Two people lower a 54 kg battery case onto a wall bracket they can't see. Design the piece on the case's back that finds the bracket and carries the case.

Distances are from the case's back, and from its middle sideways. The bracket's rail, 336 mm long, stands 11 to 13 mm away; behind it is room 22 mm deep. Two tongues in the rail's plane, at ±120, are 50 mm wide and rise 26 mm, narrowing to 27. Channels 32 mm wide, with sloping tops, begin at 25 mm, at ±81 and ±163. The wall is at 60 mm.

The case has M6 nuts at 0, ±85 and ±170, 22 mm below the rail's top edge. Two M5 locking bolts go in from above at ±183.5, 13.5 mm out, into tabs level with that edge.

It must catch a case 9 mm short of its seat or 12 mm aside, and stop one pushed 2 mm too far. Proof load 2.4 kN; 3,000 a year.

Nobody can see the rail, so the shape has to do the aiming. The hanger is 2 mm S355, laser-cut, folded and powder-coated.

Its flat top rests on the rail. A lip 324 mm wide slopes down behind the rail at 30° from upright. The lip's end is 9.8 mm behind the rail, so it catches a case 9 mm short and draws it in. In the middle a nose 60 mm wide passes between the channels and ends 2 mm from the wall, as the stop.

The tongues enter openings 51 mm wide, which centre the case within 0.5 mm. Each opening has 3 mm in front of its tongue, which covers the 2 mm of overrun. The slots for the locking bolts are open to the rear.

Between openings and reliefs, 222 mm of the top touches the rail, 11 mm from the upright. If that length alone works, 2.4 kN x 11 mm / 148 mm³ = 178 MPa, half of S355's yield. Four windows below the row of bolts save about 90 g.

The model, in FreeCAD:

```python
"""Hanger. Pushed home, its nose meets the wall with the openings over the tongues; lowered up to 9 short of its seat, the lip's slope draws the case in.
The case's back lies on y = 170, and the rail's top edge on z = 0."""

import math
import FreeCAD as App
import Part
from FreeCAD import Vector

DEPTH = 170
HEAVY = 2
M3, M4, M5, M6, M8 = 3, 4, 5, 6, 8
CLEAR = {M3: 3.4, M4: 4.5, M5: 5.5, M6: 6.6, M8: 9}  # clearance holes
LIGHTENING_R, TIP_R = 8, 3  # corners of the windows and the nose, and of the flanges
WALL_Y, BRACKET_Y, RAIL_Y, RAIL_Z = DEPTH + 60, DEPTH + 25, DEPTH + 11, 724
HANGER_W, HANGER_H, HANGER_REACH, HANG_PLAY = 390, 66, 19, 0.5
CLEAT_W, CLEAT_LEAN, CLEAT_RELIEF, TONGUE_PLAY = 324, 30, 3, 3  # the hanger's sloping lip, and the room before each tongue
NOSE_W, NOSE_PLAY = 60, 2  # the middle of the hanger's flat runs on toward the wall, as its stop
HANGER_PITCH, HANGER_BOLT_DROP = 85, 22
HANGER_BOLTS = [(HANGER_PITCH * k, RAIL_Z - HANGER_BOLT_DROP) for k in range(-2, 3)]
HANGER_WINDOW, HANGER_WINDOW_DROP = (64, 24), 44  # between the bolts, and below them
TONGUES = (-120, 120)
TONGUE_W = 50
LOCK_W = 23
LOCK_SLOT = 10
LOCK_X = (HANGER_W - LOCK_W) / 2


def folded(t, width, *path):
    """A folded sheet, centred on x = 0: the metal lies to the left of the path of (y, z) points, which bends to the left, with t as inner radius."""
    points = [Vector(-width / 2, y, z) for y, z in path]
    ways = [(b - a).normalize() for a, b in zip(points, points[1:])]
    lefts = [Vector(0, -w.z, w.y) for w in ways]
    radius = 2 * t
    edges = [Part.LineSegment(points[k], points[k] + lefts[k] * t).toShape() for k in (0, -1)]
    for face in (0, t):
        last = points[0] + lefts[0] * face
        for corner, a, b, na, nb in zip(points[1:], ways, ways[1:], lefts, lefts[1:]):
            turn = a.getAngle(b)
            centre = corner - a * (radius * math.tan(turn / 2)) + na * radius
            bend = [centre - n * (radius - face) for n in (na, (na + nb).normalize(), nb)]
            edges.append(Part.LineSegment(last, bend[0]).toShape())
            edges.append(Part.Arc(*bend).toShape())
            last = bend[2]
        edges.append(Part.LineSegment(last, points[-1] + lefts[-1] * face).toShape())
    section = Part.Face(Part.Wire(Part.sortEdges(edges)[0]))
    return section.extrude(Vector(width, 0, 0))


def corners(sheet, t):
    """The edges that run through a sheet's thickness, at the corners of its outline."""
    return [e for e in sheet.Edges if math.isclose(e.Length, t, abs_tol=1e-4)]


def about(half, middle=0):
    return middle - half, middle + half


def lock_slot(x):
    """The slot of a locking bolt, round at its front end."""
    r = CLEAR[M6] / 2
    rear = DEPTH + HANGER_REACH + LOCK_SLOT
    y = DEPTH + HANGER_REACH - LOCK_SLOT + r
    left, right = Vector(x - r, y, 0), Vector(x + r, y, 0)
    end = Part.Arc(left, Vector(x, y - r, 0), right).toShape()
    sides = Part.makePolygon([right, Vector(x + r, rear, 0), Vector(x - r, rear, 0), left])
    return Part.Face(Part.Wire([end] + sides.Edges)).extrude(Vector(0, 0, HEAVY))


knee, tip = RAIL_Y + 2 * HEAVY + HANG_PLAY, BRACKET_Y - HANG_PLAY
drop = (tip - knee) / math.tan(math.radians(CLEAT_LEAN))
slope = App.Placement(Vector(0, knee, HEAVY), App.Rotation(Vector(1, 0, 0), CLEAT_LEAN - 90))

hanger = folded(HEAVY, HANGER_W, (DEPTH + HANGER_REACH, HEAVY), (DEPTH, HEAVY), (DEPTH, -HANGER_H))
hanger = hanger.makeFillet(TIP_R, corners(hanger, HEAVY))
relief_w = CLEAT_W + 2 * CLEAT_RELIEF
hanger = hanger.cut(Part.makeBox(relief_w, HANGER_REACH, HEAVY, Vector(-relief_w / 2, RAIL_Y, 0)))

lip = folded(HEAVY, CLEAT_W, (tip, HEAVY - drop), (knee, HEAVY), (RAIL_Y, HEAVY))
relief_w = NOSE_W + 2 * CLEAT_RELIEF
lip = lip.cut(Part.makeBox(relief_w, HANGER_REACH, HANGER_H, Vector(-relief_w / 2, RAIL_Y, -HANGER_H / 2)))

nose = Part.makeBox(NOSE_W, WALL_Y - NOSE_PLAY - RAIL_Y, HEAVY, Vector(-NOSE_W / 2, RAIL_Y, 0))
nose = nose.makeFillet(LIGHTENING_R, [e for e in corners(nose, HEAVY) if e.CenterOfMass.y > BRACKET_Y])
hanger = hanger.multiFuse([lip, nose]).removeSplitter()

# The tongues' openings run from the flat through the lip's bend; the locking bolts' slots are open to the rear
opening_w = TONGUE_W + 2 * HANG_PLAY
for x in TONGUES:
    corner = Vector(x - opening_w / 2, RAIL_Y - TONGUE_PLAY, 0)
    hanger = hanger.cut(Part.makeBox(opening_w, TONGUE_PLAY + HEAVY + HANG_PLAY, HEAVY, corner))
    reach = CLEAT_RELIEF + HANG_PLAY
    opening = Part.makeBox(opening_w, 2 * reach, 2 * HEAVY, Vector(x - opening_w / 2, -reach, -2 * HEAVY))
    hanger = hanger.cut(opening.transformed(slope.toMatrix()))
for x in about(LOCK_X):
    hanger = hanger.cut(lock_slot(x))

for x, z in HANGER_BOLTS:
    hanger = hanger.cut(Part.makeCylinder(CLEAR[M6] / 2, HEAVY, Vector(x, DEPTH, z - RAIL_Z), Vector(0, 1, 0)))

window_w, window_h = HANGER_WINDOW
for (a, _), (b, _) in zip(HANGER_BOLTS, HANGER_BOLTS[1:]):
    corner = Vector((a + b - window_w) / 2, DEPTH, -HANGER_WINDOW_DROP - window_h / 2)
    window = Part.makeBox(window_w, HEAVY, window_h, corner)
    hanger = hanger.cut(window.makeFillet(LIGHTENING_R, corners(window, HEAVY)))

result = hanger.removeSplitter()
Part.show(result)
```
